A double-acting air cylinder with a 32 mm bore needs a cover on its rod side, where the piston also stops with up to 643 N at 8 bar. The cover lies between two housings: below its seat is a 20 mm bore 2.7 deep, and above it a 34 mm recess 4.6 deep. A 9.95 mm rod runs through the centre in a bush 15 mm across and 4 long. An X-ring of 1.78 mm cord seals the rod, and an O-ring of 1.5 mm cord seals the recess wall. The yearly need is 400.

Everything here must be true to one axis, so pilot, rim, bush seat and both seal glands are turned in one chucking from 6061-T6 bar. The rim is 4.5 mm high in a 4.6 mm recess. The housings therefore close on each other first, and air pressure and the piston push the cover down on its seat.

The bush starts in the 2.5 mm pilot and reaches 1.5 mm above the seat. The rod seal's gland follows, 2.1 mm high and 13.1 mm across, then a 0.9 mm lip. The gland is open toward the bush, so the X-ring drops in from below and the bush closes it; no narrow inside groove has to be cut. The X-ring is squeezed by about 12%, as it slides. The O-ring at rest sits in a groove 31.6 mm across and is squeezed by 20%.

CAD program (CadQuery, mm):

```python
"""Flange."""

import cadquery as cq

EDGE = 0.3
PILOT_D = 20
PILOT_H = 2.5
FLANGE_D = 34
FLANGE_H = 4.5
ROD_SEAL = (9.7, 1.78, 13.1, 2.1)  # a worn one is drawn out through the bush
FLANGE_SEAL = (31, 1.5, 31.6, 2)
FLANGE_PLAY, FLANGE_SEAL_Z, FLANGE_LIP_D = 0.07, 1.4, 10.4
BUSH_D = 15
BUSH_H = 4
PILOT_PLAY = 0.12  # the anodising in the lower housing's bore and the pressed bush take half of it; the cover itself stays bare


def turned(outline):
    """A solid about z from (radius, z) corners."""
    return cq.Workplane("XZ").polyline(outline).close().revolve(360, (0, 0, 0), (0, 1, 0))


def ring(outer, bore, height):
    """A plain ring on z = 0."""
    return cq.Workplane("XY").circle(outer / 2).circle(bore / 2).extrude(height)


rim, pilot, seat = (FLANGE_D - FLANGE_PLAY) / 2, (PILOT_D - PILOT_PLAY) / 2, BUSH_H - PILOT_H
flange = turned([(BUSH_D / 2 + EDGE, -PILOT_H), (pilot - EDGE, -PILOT_H), (pilot, -PILOT_H + EDGE), (pilot, 0), (rim - EDGE, 0), (rim, EDGE),
                 (rim, FLANGE_H - EDGE), (rim - EDGE, FLANGE_H), (FLANGE_LIP_D / 2, FLANGE_H), (FLANGE_LIP_D / 2, seat + ROD_SEAL[3]),
                 (ROD_SEAL[2] / 2, seat + ROD_SEAL[3]), (ROD_SEAL[2] / 2, seat), (BUSH_D / 2, seat), (BUSH_D / 2, -PILOT_H + EDGE)])
flange = flange.cut(ring(FLANGE_D, *FLANGE_SEAL[2:]).translate((0, 0, FLANGE_SEAL_Z)))

result = flange
```
